The upper right quarter of a figure's white chest covers shoulder blade, collar and breast, and must bring a 200 N push from behind into the frame. Take as datum the top of the shoulder shelf, its rear edge and the mid-plane: the shelf's 10 mm edge offers M3 threads 5 mm down, 50 and 76 mm out, and a 10 mm post in line with that edge offers one 84 mm up, 52 mm out; cables cross behind the foot of that post, up to 10 mm deep; the push lands 48 mm up and 60 mm out. The lower shell joins it 12 mm down on four 3 mm pins, the left half lies 1 mm away, shoulder drives fill the side up to about 160 mm high, the neck leaves through the top, and a chin about 80 mm wide can sink into the front. Six a year, indoors.

A piece of this size exceeds our resin vat, so it is a solid-printed PETG shell with a 3 mm wall, filled and painted after it has been glued to the lower shell.

A bare wall would flex under the push, so the frame takes it. A 5 mm rib runs up inside the shoulder blade, 52 mm out, in line with the post and its screw. Two 3 mm cross ribs and one along the spine edge bring in a push that lands beside it. At the foot a buttress stands against the shelf's edge, where two screws hold it. The armhole's cut spares the buttress, so that it reaches the shelf's edge out to 81 mm. A plain cut would take its front 6 mm from 60 mm out, which is all the plastic under the outer screw's head, and the head would drop through its 6.5 mm well.

The lower edge has an inward flange that takes the pins and gives the glue more area. It ends at the armhole. The breast is cut away from 15 mm off the mid-plane at the bottom to 43 mm higher up, to take the chin. Where openings cut the wall at a slant, the rim is rounded 0.6 mm.

The model, in CadQuery:

```python
"""Right yoke. x runs forward, y to the figure's left and z up. The brief's datum, the shelf's top and rear edge at the mid-plane, lies at x = -113, y = 0, z = 212."""

import math
from itertools import accumulate
import cadquery as cq

WALL = 3
LEAD_IN = 0.5
SCAPULA_X = -84
PEG_PLAY = 0.2
SHELF_Z = 202
SHELF_T = 10
SHELF_TOP = SHELF_Z + SHELF_T
POST_Y = 52
POST_SEAT_Z = 296
BLADE_RIB_T, BLADE_RIB = 5, [(-124, SHELF_Z), (-124, 310, 60), (-140, 362)]  # up the inside of each shoulder blade, from its buttress past the post
CROSS_RIB_X, CROSS_RIB_Z, EDGE_RIB_X = -127, (256, POST_SEAT_Z), -131  # two ribs across it and one along the spine bring a push beside it there
CHEST_SPLIT = 200  # each half of the shell is printed in two, pinned and glued, then filled and painted as one
CHEST_GAP = 1  # between the shell's halves, so that each seats on the frame before they meet
RIM_R = 0.6  # rounds the rims where armhole and collar pass through the wall at a slant
CHEST_FLANGE, CHEST_FLANGE_END, CHEST_PIN, CHEST_PINS = 4.5, 10, (3, 6), [(-135.5, -16), (-125, -88), (64.5, -16), (46, -100)]
CHEST_ROWS = [(44, -108, 56, 108, 2.6), (75, -120, 66, 116, 2.6), (130, -135, 75, 130, 2.7), (190, -141, 72, 138, 2.8), (255, -145, 55, 142, 2.8), (305, -146, 41, 142, 2.8), (328, -144, 24, 141, 2.8), (401, -141, 11, 140, 2.8)]
CHEST_RELIEF = [(62, 232, 45, 55, 35, 7), (0, 220, 16, 90, 90, -2)]  # y, z, half width, reach up, reach down, height
ARMHOLE = [(-119, 192, 6), (18, 192, 25), (24, 270, 80), (4, 345, 50), (-32, 385, 45), (-96, 383, 45), (-121, 335, 60)]
COLLAR_AT, COLLAR_TILT, COLLAR = (-24, 0, 355), 34, (160, 92, 26)
STERNUM = [(15, 232, 15), (43, 278, 40), (43, 340)]  # the gap between the breasts, which takes the chin
LARGE_D = 56
SHELF_REAR = SCAPULA_X - LARGE_D / 2 - 1
CLEARANCE = 3.4
COUNTERBORE = 6.5
SCREW_GRIP = 6
BOSS_R = 5.2
DEEP = 90
BUTTRESS_Y = (POST_Y - 2, 76)
YOKE_SCREWS = [(-y, SHELF_Z + SHELF_T / 2) for y in BUTTRESS_Y]  # their buttress leads a push in the back straight into the shelf
BLADE_SCREW = (-POST_Y, POST_SEAT_Z)


def side(y):
    """For sketches in x and z, extruded toward -y."""
    return cq.Workplane("XZ", origin=(0, y, 0))


def front(x):
    """For sketches in y and z, extruded toward +x."""
    return cq.Workplane("YZ", origin=(x, 0, 0))


def outline(work, points):
    """A closed outline through the points; a third number rounds that corner."""
    for i, (before, here, after) in enumerate(zip(points[-1:] + points, points, points[1:] + points[:1])):
        go = work.lineTo if i else work.moveTo
        p = cq.Vector(*here[:2])
        if len(here) == 2:
            work = go(p.x, p.y)
            continue
        r = here[2]
        a, b = (cq.Vector(*before[:2]) - p).normalized(), (cq.Vector(*after[:2]) - p).normalized()
        half = a.getAngle(b) / 2
        start, end = p + a * (r / math.tan(half)), p + b * (r / math.tan(half))
        middle = p + (a + b).normalized() * (r / math.sin(half) - r)
        work = go(start.x, start.y).threePointArc((middle.x, middle.y), (end.x, end.y))
    return work.close()


def feather_edges(part):
    """The edges of the part at which two faces meet at under 45 degrees."""
    shape = part.val()

    def is_feather(rim):
        middle = rim.positionAt(0.5)
        normals = [skin.normalAt(middle) for skin in rim.ancestors(shape, "Face").Faces()]
        return normals[0].getAngle(normals[-1] * -1) < math.radians(45)

    return part.edges().filter(is_feather)


def both_ways(points, axis):
    """Half an outline, completed by its mirror image in that coordinate."""
    return points + [tuple(-v if k == axis else v for k, v in enumerate(p)) for p in reversed(points)]


def slab(x=(-400, 400), y=(-400, 400), z=(-900, 900)):
    size = [max(v) - min(v) for v in (x, y, z)]
    return cq.Workplane("XY").box(*size, centered=False).translate((min(x), min(y), min(z)))


def section(z, x0, x1, half, n, relief=()):
    """A closed curve round z. n: 2 is an ellipse, 4 nearly square. relief raises or sinks its front."""
    count, points = 32 if relief else 20, []
    for k in range(count):
        t = 2 * math.pi * (k + 0.5) / count - math.pi
        r = (abs(math.cos(t)) ** n + abs(math.sin(t)) ** n) ** (-1 / n)
        x, y = (x0 + x1) / 2 + (x1 - x0) / 2 * r * math.cos(t), half * r * math.sin(t)
        for at_y, at_z, wide, up, down, high in relief if math.cos(t) > 0 else ():
            x += high * math.exp(-(((abs(y) - at_y) / wide) ** 2) - ((z - at_z) / (up if z > at_z else down)) ** 2) * min(1, 3 * math.cos(t))
        points.append(cq.Vector(x, y, z))
    return cq.Wire.assembleEdges([cq.Edge.makeSpline(points, periodic=True, parameters=list(range(count + 1)))])


def closing(end, depth, narrow):
    """Rows that close an end over depth; narrow is 1 for a dome and less for a barrel."""
    z, x0, x1, half, n = end
    mid = (x0 + x1) / 2
    return [(z + depth * (1 - math.sqrt(1 - f * f)), mid + (x0 - mid) * f, mid + (x1 - mid) * f, half * (1 - narrow * (1 - f)), n) for f in (0.15, 0.3, 0.5, 0.7, 0.85, 0.95, 1)]


def even(rows, step):
    """Rows at even steps, on curves that pass through the given ones and never overshoot them."""
    steps = [math.hypot(b[0] - a[0], max(abs(v - u) for u, v in zip(a[1:4], b[1:4]))) for a, b in zip(rows, rows[1:])]
    rates = [[(v - u) / h for u, v in zip(a, b)] for a, b, h in zip(rows, rows[1:], steps)]
    slopes = [rates[0], *([2 * p * q / (p + q) if p * q > 0 else 0 for p, q in zip(a, b)] for a, b in zip(rates, rates[1:])), rates[-1]]
    starts, count, out = [0, *accumulate(steps)], max(round(sum(steps) / step), 12), []
    for i in range(count + 1):
        s = i * starts[-1] / count
        k = max(k for k in range(len(steps)) if starts[k] <= s)
        t, h = (s - starts[k]) / steps[k], steps[k]
        out.append([(1 + 2 * t) * (1 - t) ** 2 * a + t * (1 - t) ** 2 * h * p + t * t * (3 - 2 * t) * b + t * t * (t - 1) * h * q for a, b, p, q in zip(rows[k], rows[k + 1], slopes[k], slopes[k + 1])])
    return out


def chest_body(wall=0):
    """A smooth solid along z, closed at the top. With wall: the room inside, which runs past the open end."""
    rows = CHEST_ROWS
    if wall:
        pairs = list(zip(rows[:1] + rows, rows[1:] + rows[-1:]))
        rows = [(r[0], *(r[i] + sign * wall * math.hypot(1, (b[i] - a[i]) / (b[0] - a[0])) for i, sign in ((1, 1), (2, -1), (3, -1))), r[4]) for r, (a, b) in zip(rows, pairs)]
        rows[0] = (rows[0][0] - 1, *rows[0][1:])
    top = (rows[-1][0] - wall, *rows[-1][1:])
    rows = rows[:-1] + closing(top, wall - 56, 0.3)[::-1]
    return cq.Workplane(obj=cq.Solid.makeLoft([section(*r, CHEST_RELIEF) for r in even(rows, 14)]))


behind_all = -160
inner, outer = BOSS_R - BUTTRESS_Y[0], -BOSS_R - BUTTRESS_Y[1]

# The room inside the shell, less the flange, boss, ribs and buttress that stand in it
_, x0, x1, half, n = CHEST_ROWS[3]
flange = (
    slab(z=(CHEST_SPLIT - CHEST_FLANGE, CHEST_SPLIT + CHEST_FLANGE))
    .cut(cq.Workplane(obj=cq.Solid.extrudeLinear(section(0, x0 + 10, x1 - 12, half - 9, n), [], cq.Vector(0, 0, 400))))
    .cut(slab((SCAPULA_X, CHEST_FLANGE_END)))
)
boss = front(SHELF_REAR - 0.1).pushPoints([BLADE_SCREW]).circle(BOSS_R).extrude(-DEEP)
blade_rib = outline(side(BLADE_RIB_T / 2 - POST_Y), [*BLADE_RIB, (behind_all, BLADE_RIB[-1][1]), (behind_all, SHELF_Z)]).extrude(BLADE_RIB_T)
edge_rib = slab((behind_all, EDGE_RIB_X), (-WALL - CHEST_GAP / 2, 1), (SHELF_Z, 400))
# the buttress slides in along the shelf's edge
buttress = outline(front(SHELF_REAR - 0.1), [(outer, CHEST_SPLIT), (inner, CHEST_SPLIT), (inner, SHELF_TOP, BOSS_R), (outer, SHELF_TOP, BOSS_R)]).extrude(-DEEP)
room = chest_body(WALL).cut(flange).cut(boss).cut(blade_rib).cut(edge_rib)
for z in CROSS_RIB_Z:
    room = room.cut(slab((behind_all, CROSS_RIB_X), (-200, 1), (z - WALL / 2, z + WALL / 2)))
room = room.cut(buttress)

# The right half of the shell and its openings
spared = slab((behind_all, SHELF_REAR), (outer - 1, 0), (CHEST_SPLIT - 1, SHELF_TOP + 1))  # the buttress, which bears the outer shelf screw's head
armhole = outline(side(-60), ARMHOLE).extrude(140).cut(spared)
length, width, corner = COLLAR
collar = outline(
    cq.Workplane(cq.Plane(cq.Location(COLLAR_AT, (0, COLLAR_TILT, 0)))).workplane(offset=-25),
    both_ways(both_ways([(length / 2, width / 2, corner)], 0), 1),
).extrude(120)
sternum = outline(front(0), both_ways(STERNUM, 0)).extrude(120)
shell = (
    chest_body()
    .cut(room)
    .intersect(slab(y=(-200, -CHEST_GAP / 2)))
    .cut(armhole)
    .cut(collar)
    .cut(sternum)
)
shell = feather_edges(shell).fillet(RIM_R)

# The piece above the split, with its screw and pin holes
seats = front(SHELF_REAR - SCREW_GRIP).pushPoints([*YOKE_SCREWS, BLADE_SCREW])
pins = (
    cq.Workplane("XY", origin=(0, 0, CHEST_SPLIT - CHEST_PIN[1] / 2))
    .pushPoints(CHEST_PINS)
    .circle((CHEST_PIN[0] + PEG_PLAY) / 2)
    .extrude(CHEST_PIN[1] + LEAD_IN)
)
result = (
    shell
    .cut(seats.circle(COUNTERBORE / 2).extrude(-DEEP))
    .cut(front(SHELF_REAR - SCREW_GRIP - 1).pushPoints([*YOKE_SCREWS, BLADE_SCREW]).circle(CLEARANCE / 2).extrude(SCREW_GRIP + 1))
    .cut(pins)
    .intersect(slab(z=(CHEST_SPLIT, 500)))
)
```
